The lifting head of a fighting robot stands on two cross bars. Design the piece that joins the head's two side plates to a bar; each bar gets one.

The plates are 1.5 mm thick and stand 45 mm apart inside. Each has a 3.2 mm hole for an M3 x 6 screw, 4 mm above the bar. From below, two M3 screws come up through the bar, 11 mm either side of the middle, and reach 6 mm above its top. At the rear bar, an upright switch plate, also 1.5 mm thick, is held by two M3 x 8 screws, 5 mm either side of the middle and 4 mm above the bar. Its place fore and aft follows your part.

Lifting loads each joint with up to 100 N, up or down. Both pieces should be alike. Two a year.

Three sets of screws meet here from three directions, so a solid bar with tapped holes does the whole job. I saw 8 mm square 6061 bar to 45 mm and drill and tap it in a jig.

The 8 mm height puts the end holes and the switch plate's holes on the centre line, 4 mm above the cross bar. It also holds the full 6 mm of the screws from below, and the 8 mm width holds the 6.5 mm that the switch plate's screws reach.

The end holes are threaded only 5.5 mm deep and drilled 7 mm, enough for the 4.5 mm of screw that enters. A hole 3 mm deeper would run into the upright ones at 11 mm from the middle.

At an upright hole, 100 N gives 50 x 11.5 / (5 x 8² / 6) = 11 MPa. Both feet get the switch plate's holes, so either fits either bar.

The model, in build123d:

```python
"""Foot. The origin is the middle of the block, so the cross bar's top is at z = -4; y runs from side plate to side plate."""

from build123d import *

LEFT, RIGHT = -1, 1
M3 = 3
M3_CORE = 2.5
TAP_DEPTH, CORE_DEPTH = 8, 10  # the usual blind M3 hole; the foot's end holes are shallower
EDGE = 0.3  # lead-in at the mouths of the end holes
SHEET = 1.5
HEAD_OUT = 24
HEAD_IN = HEAD_OUT - SHEET
FOOT = 8
FOOT_SCREW_Y = 11
SWITCH_SCREW_Y = 5
FOOT_TAP, FOOT_CORE = 5.5, 7


def blind_thread(depth=TAP_DEPTH, core=CORE_DEPTH):
    """The room of a blind M3 hole that runs along +z."""
    with BuildPart() as room:
        with BuildSketch(Plane.XZ):
            Polygon((0, 0), (M3 / 2 + EDGE, 0), (M3 / 2, EDGE), (M3 / 2, depth), (M3_CORE / 2, depth), (M3_CORE / 2, core), (0, core + 0.3 * M3_CORE), align=None)
        revolve(axis=Axis.Z)
    return room.part


with BuildPart() as foot:
    Box(FOOT, 2 * HEAD_IN, FOOT)
    with Locations((0, -FOOT_SCREW_Y, 0), (0, FOOT_SCREW_Y, 0)):
        Hole(M3 / 2)
    with Locations(*[Pos(0, side * SWITCH_SCREW_Y, 0) * Rot(0, 90, 0) for side in (LEFT, RIGHT)]):
        Hole(M3 / 2)
    with Locations(*[Pos(0, side * HEAD_IN, 0) * Rot(side * 90, 0, 0) for side in (LEFT, RIGHT)]):
        add(blind_thread(FOOT_TAP, FOOT_CORE), mode=Mode.SUBTRACT)

result = foot.part
```
